Oil above and nitrogen below are kept apart by this part, which slides in a damper reservoir's 45 mm anodised bore. The valve head's underside is the datum: a valve stem and spring, 16.5 mm across, hang 14.5 mm below it, and the part's top lies 8 mm down with the damper extended, moves 22 mm further down in a full bump, and must be free to rise to the datum when oil is lost. Both sides stay at nearly equal pressure, 8 to 12 bar with peaks of 25, at up to 120 °C; the gas space should be as large as possible, the moving mass small, and the number needed is 1,500 a year.

The hanging valve shapes this piston. A pocket 19 mm across and 15.5 mm deep in the top swallows it, with 1 mm left under the stem when the piston touches the head.

Nearly equal pressures mean little load, so 1.5 mm is enough for the pocket's wall and floor, and 2 mm for the crown. Round the pocket the underside is hollowed out, from 22 to 39 mm across and 15 mm deep. That takes off mass and adds 12 cm³ of gas space.

I turn it from 6061-T6, 44.7 mm across and 17 mm long. A 2 mm O-ring seals it in a groove near the gas end. A split PTFE band, 5.8 mm wide in a 6 mm groove, carries it on the bore, so aluminium does not rub on the anodised wall.

CAD program (OpenSCAD, mm):

```openscad
// Floating piston. The pocket clears the valve's spring; the gas fills the hollow round it.
//
// Z runs up from the gas end, at 0, to the top, at 17, which meets the valve head's underside when oil is lost.

$fn = 96;
eps = 0.01;

EDGE = 0.3;  // chamfer on the pocket's rim
GLAND = 3;
GLAND_W = 3;
BAND_T = 1.5;
CAN_BORE = 45;
FLOAT_L = 17;
FLOAT_RING_Z = 3;
FLOAT_BAND_Z = 9;
FLOAT_BAND_L = 6;
FLOAT_ROOM = 39;
FLOAT_POCKET = 19;
FLOAT_WALL = 1.5;
FLOAT_CROWN = 2;

module groove(inner, outer, z, width) {
    rotate_extrude()
        translate([inner / 2, z])
            square([(outer - inner) / 2, width]);
}

module gland(bore, z) {
    groove(bore - GLAND, bore, z, GLAND_W);
}

module chamfered_cylinder(d, h, chamfer) {
    r = d / 2;
    rotate_extrude()
        polygon([
            [0, 0],
            [r - chamfer, 0],
            [r, chamfer],
            [r, h - chamfer],
            [r - chamfer, h],
            [0, h]
        ]);
}

module piston() {
    difference() {
        chamfered_cylinder(CAN_BORE - 0.3, FLOAT_L, 0.6);

        translate([0, 0, FLOAT_WALL])
            cylinder(d = FLOAT_POCKET, h = FLOAT_L - FLOAT_WALL + eps);
        translate([0, 0, FLOAT_L - EDGE])
            cylinder(r1 = FLOAT_POCKET / 2, r2 = FLOAT_POCKET / 2 + EDGE + eps, h = EDGE + eps);

        gland(CAN_BORE, FLOAT_RING_Z);
        groove(CAN_BORE - 2 * BAND_T, CAN_BORE, FLOAT_BAND_Z, FLOAT_BAND_L);
        groove(FLOAT_POCKET + 2 * FLOAT_WALL, FLOAT_ROOM, -eps, FLOAT_L - FLOAT_CROWN + eps);
    }
}

piston();
```
